This part closes the upper end of a ceramic vacuum bottle and joins it to a copper terminal stem. We need 20,000 a year.

Datum: the ceramic's end face, z = 0, with z pointing out of the bottle. The alumina ring there is 52 mm inside and 61.5 mm outside, with 0.2 mm chamfers. The stem's 18 mm rod passes through on the axis. Its foot, a flat ring 26 mm across, seats on you from outside at z = −3.3, and the terminal face ends at z = 6.7. A getter strip, 10 × 3 × 0.5 mm, is spot-welded flat on your vacuum side, centred 18.5 mm from the axis and lying across the radius.

Both joints are brazed at about 830 °C and must stay tight on cooling. Air presses on the outside at 0.1 MPa, and the stem and ceramic pull apart with up to 110 N. The part is live at 7.2 kV.

The hard part is cooling from the braze without cracking the alumina. Kovar shrinks nearly as alumina does, and at 0.8 mm the sheet's edge can give. It is blanked and drawn in stages, then nickel-plated so that the braze wets, and painted outside after brazing.

The edge stands on the ceramic at 60 mm diameter, with land for a fillet on both sides. From a 3.2 mm high rim the sheet drops into a well 45.5 mm across and 6.5 mm deep, which puts its floor at the stem's seat. The well also leaves most of the boss below the rim, which saves length.

The centre hole is 18.4 mm, so it locates the rod with 0.2 mm a side. The floor stays flat to 41.5 mm diameter, just enough for the getter's corners. Outside radii of 2 to 3 mm suit drawing and leave no sharp live edge at the rim.

The model, in OpenSCAD:

```openscad
// Fixed cap. Its edge stands on the envelope at z = 0, and the terminal boss sits in its well.

$fn = 180;

CAP_D = 60;  // the braze fillet and the paint that cover the ceramic's land round it are not drawn
CAP_T = 0.8;  // thin, so that the lip gives as the seal cools
RIM_H = 3.2;
RIM_R = 3;
LIP_R = 2.5;
WELL_D = 45.5;
WELL_DEPTH = 6.5;
WELL_R = 2;
PLAY = 0.4;  // of a pierced hole on what it centres
ROD_D = 18;  // of the fixed stem

floor_z = RIM_H - WELL_DEPTH;

function arc(c, r, from, to, steps = 24) =
    [for (i = [0:steps]) let (a = from + (to - from) * i / steps) c + r * [cos(a), sin(a)]];

// The cap's section from its edge to its hole, at a depth t below the outer skin
function skin(t) = concat(
    [[CAP_D / 2 - t, 0]],
    arc([CAP_D / 2 - LIP_R, RIM_H - LIP_R], LIP_R - t, 0, 90),
    arc([WELL_D / 2 + RIM_R, RIM_H - RIM_R], RIM_R - t, 90, 180),
    arc([WELL_D / 2 - WELL_R, floor_z + WELL_R], WELL_R + t, 0, -90),
    [[(ROD_D + PLAY) / 2, floor_z - t]]
);

function reversed(points) = [for (i = [len(points) - 1:-1:0]) points[i]];

module cap() {
    rotate_extrude()
        polygon(concat(skin(0), reversed(skin(CAP_T))));
}

cap();
```
